A robotic hand for teaching stands on this foot, which also houses its electronics. Datum: bench z = 0, column axis x = y = 0, palm side +y.

- The forearm frame rests on its top at z = 99. The frame's tongue, 34 x 14 mm, reaches down to z = 81, with pilot holes for 2.9 mm tapping screws in both edges at z = 86 and 94.
- A cover, 58 x 56 x 4 mm with 5 mm corners, closes it from below; its 2.9 mm screws stand at (±14, ±23).
- The cover carries a 49 x 37 mm board, its top at z = 10.4, with plugs up to z = 27.
- +y wall: two 12 mm sockets with flats 11 mm apart, and a switch needing 19.2 x 13 mm.
- Five flat leads enter from -y.
- Six adhesive feet, 10 mm across, 3 mm high.
- Total 0.85 kg, centred 210 mm up and 12 mm toward +y; must stand on a 10° slope.
- Foot within a 150 mm circle. Storage to 50 °C. 20 a year.

The slope moves the centre of mass by 37 mm, and the offset adds 10 mm toward the nearest edge of the feet. With six feet on a 60 mm radius that edge is at 56 mm, so the disc is 135 mm across. The feet sit in 2 mm pockets and stand 1 mm proud.

I print it in PETG, which stands the store room, upright on its disc. The column is 47 x 44 mm with 2.5 mm walls. Its room closes in a 45° roof between z = 59 and 77, so no support is trapped there. Below, it widens to 52 mm for the board.

The cover's screws lie just outside the column, at y = ±23, so a flare at the column's foot gives them material. The top is open at the front, and a 27 x 8 mm slot takes the leads inside. The barrel socket sits alone, low in the middle of the wall, where a spanner from below can turn its nut. Flats in both socket holes stop the sockets turning.

CAD program (FreeCAD, mm):

```python
"""Pedestal."""

import math

import FreeCAD as App
import Part
from FreeCAD import Vector


class Screw:
    def __init__(self, d, head, high, pilot, clear, bore):
        self.d, self.head, self.high = d, head, high
        self.pilot, self.clear, self.bore = pilot, clear, bore


PLAY = 0.2  # a side, where one print is pushed into another
LEAD_IN = 0.5
ST29 = Screw(2.9, 5.5, 2.4, 2.3, 3.3, 6.2)
SHORT_SCREW_L = 9.5
PAST_TIP = 1.5  # a pilot hole is so much deeper than its screw
DISC_D, DISC_T, DISC_EDGE = 135, 6, 2
FEET = 6
FEET_R = 60
FOOT_D = 10
FOOT_H = 3
FOOT_SUNK = 2
DISC_Z = FOOT_H - FOOT_SUNK
COLUMN_W, COLUMN_D, COLUMN_R, COLUMN_TOP = 47, 44, 6, 99
FLARE, FLARE_TOP, FLARE_BLEND = 9.5, 20, 15
RECESS_W, RECESS_Y, RECESS_Z = 31, 10, 80  # the open top of the column, where the leads go in
WALL, EAVES_Z, RIDGE_Z, RIDGE_W = 2.5, 59, 77, 6  # the room inside the column
SLOT_W = 27
SLOT_D = 8
BAY_W, BAY_Z = 52, 13  # room for the board
COVER_W, COVER_D, COVER_T, COVER_R = 58, 56, 4, 5
COVER_SCREWS = [(x, y) for x in (-14, 14) for y in (-23, 23)]
COVER_SEAT = DISC_Z + COVER_T + PLAY
COVER_CLAMP = 1.5
FOOT_SCREW_Z, FOOT_SCREW_X = (86, 94), 20.9
PANEL_HOLE, PANEL_FLATS, JACK_Z, UPPER_X, UPPER_Z = 12.2, 11.2, 32, 9.5, 50
SWITCH_CUT = (19.2, 13)  # rocker switch 21 x 15
BED_T = 14
FOOT_TONGUE_W, FOOT_TONGUE_Z = 34, 81


def polar(r, angle):
    return Vector(r * math.cos(math.radians(angle)), r * math.sin(math.radians(angle)), 0)


FEET_PLACES = [polar(FEET_R, 90 + 360 * n / FEET) for n in range(FEET)]
# screw places: a point, and the way to the screw's head
FOOT_SCREW_PLACES = [(Vector(way * FOOT_SCREW_X, 0, z), Vector(way, 0, 0)) for way in (-1, 1) for z in FOOT_SCREW_Z]
COVER_SCREW_PLACES = [(Vector(x, y, COVER_SEAT - COVER_CLAMP), Vector(0, 0, -1)) for x, y in COVER_SCREWS]
JACK_PLACE = App.Placement(
    Vector(0, COLUMN_D / 2, JACK_Z),
    App.Rotation(Vector(0, 0, 1), Vector(1, 0, 0), Vector(0, 1, 0)))
BUS_PLACE = App.Placement(
    Vector(-UPPER_X, COLUMN_D / 2 - WALL, UPPER_Z),
    App.Rotation(Vector(-1, 0, 0), Vector(0, 0, 1), Vector(0, 1, 0)))
SWITCH_PLACE = App.Placement(
    Vector(UPPER_X, COLUMN_D / 2, UPPER_Z),
    App.Rotation(Vector(0, 0, -1), Vector(-1, 0, 0), Vector(0, 1, 0)))


def rounded_rectangle(w, d, r, z, y=0):
    """A wire at height z, centred on (0, y)."""
    arcs = []
    for n, (sx, sy) in enumerate(((1, 1), (-1, 1), (-1, -1), (1, -1))):
        centre = Vector(sx * (w / 2 - r), y + sy * (d / 2 - r), z)
        arcs.append(Part.makeCircle(r, centre, Vector(0, 0, 1), 90 * n, 90 * n + 90))
    edges = []
    for n, arc in enumerate(arcs):
        following = arcs[(n + 1) % 4]
        edges += [arc, Part.makeLine(arc.Vertexes[-1].Point, following.Vertexes[0].Point)]
    return Part.Wire(edges)


def prism(wire, height):
    return Part.Face(wire).extrude(Vector(0, 0, height))


def cut_pilots(shape, places, screw, long):
    for at, way in places:
        shape = shape.cut(Part.makeCylinder(screw.pilot / 2, long + PAST_TIP, at, -way))
    return shape


def cut_screw_seats(shape, places, screw, clamp):
    """A counterbore over each place, and a clearance hole under it."""
    for at, way in places:
        shape = shape.cut(Part.makeCylinder(screw.bore / 2, 2 * screw.head, at, way))
        shape = shape.cut(Part.makeCylinder(screw.clear / 2, clamp, at, -way))
    return shape


def neck(d, flats, reach):
    """A panel socket's neck, or its hole: round, with two flats."""
    rod = Part.makeCylinder(d / 2, 2 * reach, Vector(0, 0, -reach))
    return rod.common(Part.makeBox(2 * d, flats, 2 * reach, Vector(-d, -flats / 2, -reach)))


room_w, room_d = COLUMN_W - 2 * WALL, COLUMN_D - 2 * WALL

pedestal = Part.makeCylinder(DISC_D / 2, DISC_T, Vector(0, 0, DISC_Z))
pedestal = pedestal.makeFillet(
    DISC_EDGE, [e for e in pedestal.Edges if e.CenterOfMass.z > DISC_Z + DISC_T - 0.1])
pedestal = pedestal.makeChamfer(
    LEAD_IN, [e for e in pedestal.Edges if e.CenterOfMass.z < DISC_Z + 0.1])

flare = Part.makeLoft([
    rounded_rectangle(COLUMN_W + 2 * FLARE, COLUMN_D + 2 * FLARE, COLUMN_R, DISC_Z + DISC_T),
    rounded_rectangle(COLUMN_W, COLUMN_D, COLUMN_R, FLARE_TOP),
], True, False)
column = prism(rounded_rectangle(COLUMN_W, COLUMN_D, COLUMN_R, FLARE_TOP), COLUMN_TOP - FLARE_TOP)
pedestal = pedestal.fuse(flare).fuse(column).removeSplitter()
pedestal = pedestal.makeFillet(
    DISC_EDGE, [e for e in pedestal.Edges if e.CenterOfMass.z > COLUMN_TOP - 0.1])
pedestal = pedestal.makeFillet(
    FLARE_BLEND, [e for e in pedestal.Edges if abs(e.CenterOfMass.z - FLARE_TOP) < 0.1])

# recesses at the front and the back
for side in (-1, 1):
    recess = rounded_rectangle(RECESS_W, COLUMN_D, 2, RECESS_Z, side * (RECESS_Y + COLUMN_D / 2))
    pedestal = pedestal.cut(prism(recess, COLUMN_TOP))

# socket for the forearm frame's tongue
socket_w, socket_d = FOOT_TONGUE_W + 2 * PLAY, BED_T + 2 * PLAY
pedestal = pedestal.cut(Part.makeBox(
    socket_w, socket_d, COLUMN_TOP, Vector(-socket_w / 2, -socket_d / 2, FOOT_TONGUE_Z - 1)))
mouth = [
    e for e in pedestal.Edges
    if e.CenterOfMass.z > COLUMN_TOP - 0.01
    and abs(e.CenterOfMass.x) < socket_w / 2 + 0.1
    and abs(e.CenterOfMass.y) < socket_d / 2 + 0.1
]
pedestal = pedestal.makeChamfer(LEAD_IN, mouth)
pedestal = cut_screw_seats(pedestal, FOOT_SCREW_PLACES, ST29, FOOT_SCREW_X - FOOT_TONGUE_W / 2)

# the room inside
room = Part.makeLoft([
    rounded_rectangle(room_w, room_d, COLUMN_R - WALL, 0),
    rounded_rectangle(room_w, room_d, COLUMN_R - WALL, EAVES_Z),
    rounded_rectangle(RIDGE_W, room_d - 1, RIDGE_W / 3, RIDGE_Z),
], True, True)
pedestal = pedestal.cut(room)
bay = Part.makeLoft([
    rounded_rectangle(wide, room_d, COLUMN_R - WALL, z)
    for z, wide in ((0, BAY_W), (BAY_Z, BAY_W), (BAY_Z + (BAY_W - room_w) * 0.6, room_w))
], True, True)
pedestal = pedestal.cut(bay).removeSplitter()

# the leads' slot
slot = rounded_rectangle(SLOT_W, SLOT_D, 2, EAVES_Z, -RECESS_Y - 0.5 - SLOT_D / 2)
pedestal = pedestal.cut(prism(slot, RECESS_Z - EAVES_Z + 1))

# rebate for the cover
rebate = rounded_rectangle(COVER_W + 4 * PLAY, COVER_D + 4 * PLAY, COVER_R + 2 * PLAY, 0)
pedestal = pedestal.cut(prism(rebate, COVER_SEAT))
pedestal = cut_pilots(pedestal, COVER_SCREW_PLACES, ST29, SHORT_SCREW_L)
for place in FEET_PLACES:
    pedestal = pedestal.cut(Part.makeCylinder(FOOT_D / 2 + PLAY, FOOT_H, place))

# the far wall's cut-outs
for place in (JACK_PLACE, BUS_PLACE):
    hole = neck(PANEL_HOLE, PANEL_FLATS, WALL + 1)
    pedestal = pedestal.cut(hole.transformed(place.toMatrix()))
switch = Part.makeBox(*SWITCH_CUT, WALL + 1, Vector(-SWITCH_CUT[0] / 2, -SWITCH_CUT[1] / 2, -WALL - 1))
pedestal = pedestal.cut(switch.transformed(SWITCH_PLACE.toMatrix()))

result = pedestal.removeSplitter()
Part.show(result)
```
